Two small servo motors in a robot's forearm each drive a toothed belt, and each needs a mount and a way to tighten its belt. The motor has a 60 mm square flange, 7 mm thick, a 50 mm spigot 3 mm high, and holes for four M5 x 12 screws on a 70 mm circle. The forearm's floor has four M5 threads, 90 mm apart along the belt and 46 mm across it, round a window through which the motor hangs. Beside the motors the pocket is at least 95 mm wide across the belt. The belt pulls with about 300 N, 26 mm above the floor. The forearm is closed and dry. Two motors an arm make 800 mounts a year.

Sliding the whole motor saves a tensioner with its own roller and bearing. A flat plate of 110 x 66 mm does it, laser cut from S235, tapped and zinc plated.

Its four slots let the motor move by 2 mm each way. The belt has two strands, so this takes up 4 mm of belt length each way. Over a slot 5.5 mm wide, the head of an M5 screw bears on only about 12 mm². At the 7 kN that the screw could give, it would press at 580 MPa and sink into the S235. So the four screws are tightened to 3 kN, with about 3 N m, which makes 250 MPa. They hold 4 x 3,000 x 0.15 = 1,800 N by friction, six times the belt's 300 N.

The plate is 5 mm thick because the motor's screws reach 5 mm beyond its flange, and steel threads one diameter long hold them. This also takes in the 3 mm spigot. The spigot's hole is 50.4 mm, left as the laser cuts it. A little play does no harm here, since the belt is set by sliding the plate.

The part in CadQuery (millimetres):

```python
"""Motor plate."""

import cadquery as cq

CLEAR = {3: 3.4, 4: 4.5, 5: 5.5, 6: 6.6, 8: 9, 10: 11, 12: 13, 16: 18}

WRIST_BOLT_CIRCLE, WRIST_BOLT_M = 70, 5
MOTOR_PLATE, MOTOR_PLATE_T, MOTOR_PLATE_HOLE, SLOT_L = (110, 66, 5), 5, 50.4, 4
MOTOR_PLATE_BOLTS, MOTOR_PLATE_BOLT_M = (45, 23), 5


def make_motor_plate():
    length, width, r = MOTOR_PLATE
    x, y = MOTOR_PLATE_BOLTS
    slot_width = CLEAR[MOTOR_PLATE_BOLT_M]
    slide = (
        cq.Workplane("XY")
        .rect(length, width)
        .extrude(MOTOR_PLATE_T)
        .edges("|Z")
        .fillet(r)
    )
    pilot = cq.Workplane("XY").circle(MOTOR_PLATE_HOLE / 2).extrude(MOTOR_PLATE_T)
    tapped = (
        cq.Workplane("XY")
        .polarArray(WRIST_BOLT_CIRCLE / 2, 45, 360, 4)
        .circle(WRIST_BOLT_M / 2)
        .extrude(MOTOR_PLATE_T)
    )
    # slots for tightening the belt
    slots = (
        cq.Workplane("XY")
        .rarray(2 * x, 2 * y, 2, 2)
        .slot2D(SLOT_L + slot_width, slot_width)
        .extrude(MOTOR_PLATE_T)
    )
    return slide.cut(pilot).cut(tapped).cut(slots)


result = make_motor_plate()
```
